A robot puppy sees through its nose. The part must look like a small wet nose, hide the camera and survive a child's grip.

Sizes are from the skull's flat seat, forward, and from the lens axis.
- Camera: 8.5 mm square and 4 mm deep, with a lens 6 mm across that stands 7 mm out of it. Its cable leaves rearward through the seat.
- Skull: two 2.2 mm holes at the height of the lens axis, 12.8 mm apart, one each side. Screws of 2 mm come through them from behind and reach 6 mm past the seat, of which the last 1.6 mm is their point.
- Fur: a round opening of 19 mm, centred 1.5 mm above the lens axis, which stretches over the part and should close round its foot.
- Load: a 90 N pull straight forward.
- Reach: no more than 25 mm ahead of the seat.

One per puppy, 30,000 a year.

Black ABS from a polished mould comes out glossy, so the wet look needs no paint, and a dark lens is hard to spot in it.

The outside is a blunt oval, 21 × 19 mm where it starts to round and 21 mm long. It grows slightly toward the seat, to 22.3 × 20.2 mm, which is the mould's draft and also keeps the fur's 19 mm opening stretched tight round it. Walls are about 2 mm.

The camera slides in from behind until it meets a rib 12.5 mm ahead of the seat, and is glued there. Its lens then ends 1.5 mm short of the tip, where fingers and floors touch it less. The hole narrows forward from 6.4 mm to just over the lens.

Two bosses with 1.6 mm pilots take the screws, so nothing shows outside. Without the point, 4.4 mm of each screw holds. At 90 N each thread carries 45 N over π × 2 × 4.4 mm, or 1.6 MPa in shear. The bosses are only 3.9 mm across, to pass the camera, so webs tie them to the wall.

The pilots are 15 mm deep, far past the screws, to core the bosses. Pilots of 7.2 mm would do for the screws, but the bosses would be solid ahead of them. With the wall they would make a lump about 6 mm thick, which would sink as it cools and dimple the polished face on both sides. The deep pilots leave 2 mm of plastic ahead of them and about 3 mm beside them, where a faint dimple may remain. They narrow forward to 1.3 mm, so that the steel pins that form them draw out. Pins so long and thin can bend as the mould fills, so they are inserts that can be replaced.

CAD program (CadQuery, mm):

```python
"""Nose. Forward is -Y: the skull's seat lies at y = -65, and the lens axis at x = 0, z = 216.5."""

import math
import cadquery as cq

WALL = 2
DRAFT = 0.6
PILOT = 1.6
PILOT_DEEP = 15  # far past the screws: it cores the bosses, which would else sink and dimple the face
BOSS = 4.2
NOSE_Z, NOSE_WIDE, NOSE_HIGH, NOSE_TIP, NOSE_WIDEST, NOSE_SEAT = 218, 21, 19, -86, -76, -65
CAMERA_Z = 216.5
CAMERA_FACE = -77.5
LENS_D = 6
NOSE_PITCH = 12.8


def sind(angle):
    return math.sin(math.radians(angle))


def cosd(angle):
    return math.cos(math.radians(angle))


def tand(angle):
    return math.tan(math.radians(angle))


def peg(at, d, length, draft=DRAFT):
    """A boss, pin or hole of diameter d that grows by the draft along -y."""
    cone = cq.Solid.makeCone(d / 2, d / 2 + length * tand(draft), length, cq.Vector(*at), cq.Vector(0, -1, 0))
    return cq.Workplane(obj=cone)


def blade(at, wide, thick, length, draft=DRAFT):
    """A rib or pocket, wide by thick, that grows by the draft along -y."""
    grow = length * tand(draft)
    return (
        cq.Workplane("XZ", origin=at)
        .rect(wide, thick)
        .workplane(offset=length)
        .rect(wide + 2 * grow, thick + 2 * grow)
        .loft(ruled=True)
    )


def dome(wide, high, base, widest, tip, z):
    """A blunt oval along -y, which narrows with draft from its base to the place where its tip begins to round."""
    rows = [(base + (widest - base) * k / 3, 1 + 2 * tand(3) * (base - widest) * (1 - k / 3) / high) for k in range(3)]
    rows += [(widest + (tip - widest) * sind(a), cosd(a)) for a in (0, 15, 30, 45, 58, 70, 80, 87)]
    ovals = [
        cq.Workplane("XZ", origin=(0, y, z)).ellipse(wide * size / 2, high * size / 2).val()
        for y, size in rows
    ]
    return cq.Workplane(obj=cq.Solid.makeLoft(ovals))


def lens_hole():
    return peg((0, CAMERA_FACE + 1, CAMERA_Z), LENS_D + 0.4, 11, -1)


def nose_room():
    room = dome(NOSE_WIDE - 2 * WALL, NOSE_HIGH - 2 * WALL, NOSE_SEAT, NOSE_WIDEST, NOSE_TIP + WALL, NOSE_Z)
    for k in (-1, 1):
        room = room.cut(peg((k * NOSE_PITCH / 2, NOSE_SEAT, CAMERA_Z), BOSS - 0.3, 20))
    for k in (-1, 1):  # webs to the wall
        room = room.cut(blade((k * (NOSE_PITCH / 2 + 2.5), NOSE_SEAT, CAMERA_Z), 4, 2.6, 20, 1))
    for k in (-1, 1):
        room = room.union(peg((k * NOSE_PITCH / 2, NOSE_SEAT, CAMERA_Z), PILOT, PILOT_DEEP, -DRAFT))
    # the camera seats on this rib
    return room.cut(blade((0, CAMERA_FACE, CAMERA_Z), 1.2, NOSE_HIGH, 9, 1))


result = (
    dome(NOSE_WIDE, NOSE_HIGH, NOSE_SEAT, NOSE_WIDEST, NOSE_TIP, NOSE_Z)
    .cut(nose_room())
    .cut(lens_hole())
)
```
